- Lines the inner half of a robot finger's gripping face, so that bottles and boxes do not slip.
- Datum: the root end of the finger. Its flat face is 34 mm wide there and narrows evenly to 22 mm at the tip, 127 mm on. The long edges are rounded by 2 mm.
- A V-shaped notch for round objects begins 49 mm from the root and must stay open.
- When the gripper is shut, the bare faces of its two fingers are 3 mm apart. Both are lined.
- Each finger presses with 39 N, briefly 65 N. The pair holds up to 2 kg by friction.
- 40 a year; worn ones are replaced by hand.

Two fingers holding 2 kg with 39 N each need a friction of 19.6 / 78 = 0.25. A bare hard face is doubtful there; rubber gives it with room to spare. I choose NBR sheet, 1.5 mm thick, so that two pads just meet when the gripper shuts.

The pad runs from 1 mm to 48 mm off the root, which leaves 1 mm before the notch. It tapers with the flat part of the face, from about 30 to 25 mm wide, and stays off the rounded edges, where it would peel. Its corners have a 2 mm radius for the same reason.

Spread over some 1,300 mm², 39 N is only 0.03 MPa, so the sheet hardly squashes.

A laser cuts the outline from flat sheet without a die. The pad is glued on, and a worn one can be peeled off.

The part in CadQuery (millimetres):

```python
"""Root pad. x runs toward the fingertip from the wrist yaw axis, so the finger's root end is at x = 58; the glued face is at z = 0."""

import cadquery as cq

FINGER_TIP = 185  # from the wrist yaw axis
FINGER = dict(root=58, half=(17, 11), r=2)
PAD = dict(thick=1.5, r=2)
PAD_SPANS = {"Root pad": (59, 106), "Finger pad": (130, 184)}  # they line the finger on both sides of its notch
span = PAD_SPANS["Root pad"]

root, tip = FINGER["half"]
flank = [
    (z, root + (tip - root) * (z - FINGER["root"]) / (FINGER_TIP - FINGER["root"]) - FINGER["r"])
    for z in span
]

result = (
    cq.Workplane("XY")
    .polyline([(z, -half) for z, half in flank] + flank[::-1])
    .close()
    .extrude(PAD["thick"])
    .edges("|Z")
    .fillet(PAD["r"])
)
```
